Each pole of an electrophoresis tank ends in an upright plug that a socket in the lid slides over. The plug also clamps the electrode wire. Heights are from the face that presses on the washers.

- Below: a washer stack 3.15 mm high, bores 4.3; then 3 mm of plastic with a 4.3 hole; then an M4 nut from −6.15 to −9.35, held from turning. The pocket ends at −10.15.
- Above: a 4 mm socket, 19 deep, whose mouth comes down to +11.85. The soft boot round it comes down to +3.85.
- Carry a contact spring 13 mm long, 2.6 mm across inside, fitted from the side. It must not slide off when the socket is pulled with about 5 N.
- Tightened with a spanner; 0.5 A; splashed with salty buffer.
- 6,000 a year.

I turn it from 8 mm hexagon bar in free-cutting brass, so the spanner flats come with the stock, and gild it against the buffer. The hexagon is 3 mm high and stays 0.85 mm below the boot.

The pin is 3.9 mm in diameter, for a free fit in the 4 mm socket, and has the standard length of 19 mm. A neck of 2.6 mm diameter and 13.3 mm length takes the contact spring. The shoulders at both ends keep it there when the socket moves.

Below the hexagon the stud starts with a plain 4 mm shank, 3.2 mm long. It passes right through the 3.15 mm stack, so the washers centre on a smooth surface and not on thread crests. After a relief groove the M4 thread runs to −9.5. That passes through the nut and stops 0.65 mm short of the end of the pocket.

The part in CadQuery (millimetres):

```python
"""Banana plug. A 4 mm plug, necked for its lantern spring, on an M4 stud whose plain shank centres the washers."""

import math
import cadquery as cq

HEX_AF, HEX_H = 8, 3
STUD_D = 4
STUD_L = 9.5
SHANK_L = 3.2
RELIEF_D = 3
RELIEF_L = 1.6
PIN_D, PIN_L, NECK_D, NECK = 3.9, 19, 2.6, (3.7, 17)
HEX_CORNERS = HEX_AF / math.cos(math.radians(30))


def plug_ends():
    """The turned outlines of the banana plug's stud and pin, as radius and height, each from its end to past the hexagon."""
    r, top, corner = PIN_D / 2, HEX_H + PIN_L, HEX_CORNERS / 2
    stud = [
        (STUD_D / 2 - 0.5, -STUD_L),
        (STUD_D / 2, 0.5 - STUD_L),
        (STUD_D / 2, -SHANK_L - RELIEF_L),
        (RELIEF_D / 2, -SHANK_L - RELIEF_L),
        (RELIEF_D / 2, -SHANK_L),
        (STUD_D / 2, -SHANK_L),
        (STUD_D / 2, 0),
        (corner + 1, 0),
    ]
    pin = [
        (r - 0.8, top),
        (r, top - 1.2),
        (r, HEX_H + NECK[1]),
        (NECK_D / 2, HEX_H + NECK[1]),
        (NECK_D / 2, HEX_H + NECK[0]),
        (r, HEX_H + NECK[0]),
        (r, HEX_H),
        (corner - 1, HEX_H),
        (corner + 1, HEX_H - 2 * 0.6),
    ]
    return stud, pin


stud, pin = plug_ends()
hexagon = cq.Workplane("XY").polygon(6, HEX_CORNERS).extrude(HEX_H + PIN_L, both=True)
plug = (
    cq.Workplane("XZ")
    .polyline([(0, -STUD_L), *stud, *pin[::-1], (0, HEX_H + PIN_L)])
    .close()
    .revolve(360, (0, 0, 0), (0, 1, 0))
    .intersect(hexagon)
)

result = plug
```
